Each lane wheel of a pallet shuttle needs a cap that keeps splinters and water off the screw in its axle's end; with eight wheels a shuttle, that makes 2,400 a year. The wheel's outer face has a recess Ø74 and 1 mm deep, with four M3 threads, 7 mm deep, on a Ø59 circle around a Ø44 hub opening, in which the axle's screw and washer end 1 mm below the recess floor. The cap turns with the wheel at about 300 rpm, and may stand no more than 4 mm out of the wheel's face, where the shuttle's side ends.

Nothing loads this cap, so a flat disc will do: 5052-H32 sheet, laser-cut, countersunk, tumbled and powder-coated.

At Ø70 it covers the Ø44 opening widely and leaves 2 mm all round in the recess for paint and tolerance. The screw circle sets the lower limit on diameter: an M3 countersunk head reaches a radius of 32.9, and the disc's edge at 35 leaves 2.1 mm of metal outside it.

Thickness is 3 mm. The countersink takes 1.7 of that and leaves 1.3 under the head. An M3 x 8 screw then has 5 mm in the wheel's thread. The disc stands 2 mm out of the wheel's face, half of what is allowed, and the heads are flush, so nothing on it can catch.

The model, in OpenSCAD:

```openscad
// Hub disc.

$fn = 192;

SCREW_D = 3;
CLEAR = 3.4;
SUNK_HEAD = 2.24;  // ISO 10642, times the thread
DISC_D = 70;
DISC_T = 3;
DISC_PCD = 59;

eps = 0.01;

module bolt_circle(pcd, start = 45) {
    for (k = [0:3])
        rotate([0, 0, start + 90 * k])
            translate([pcd / 2, 0, 0])
                children();
}

// Through hole from z = 0 up to a 45 degree countersink at the mouth.
module countersunk(d, clear, mouth) {
    r = clear / 2;
    lead = (SUNK_HEAD * d - clear) / 2;
    rotate_extrude()
        polygon([
            [0, -eps],
            [r, -eps],
            [r, mouth - lead],
            [r + lead + eps, mouth + eps],
            [0, mouth + eps]
        ]);
}

difference() {
    cylinder(d = DISC_D, h = DISC_T);
    bolt_circle(DISC_PCD, 0)
        countersunk(SCREW_D, CLEAR, DISC_T);
}
```
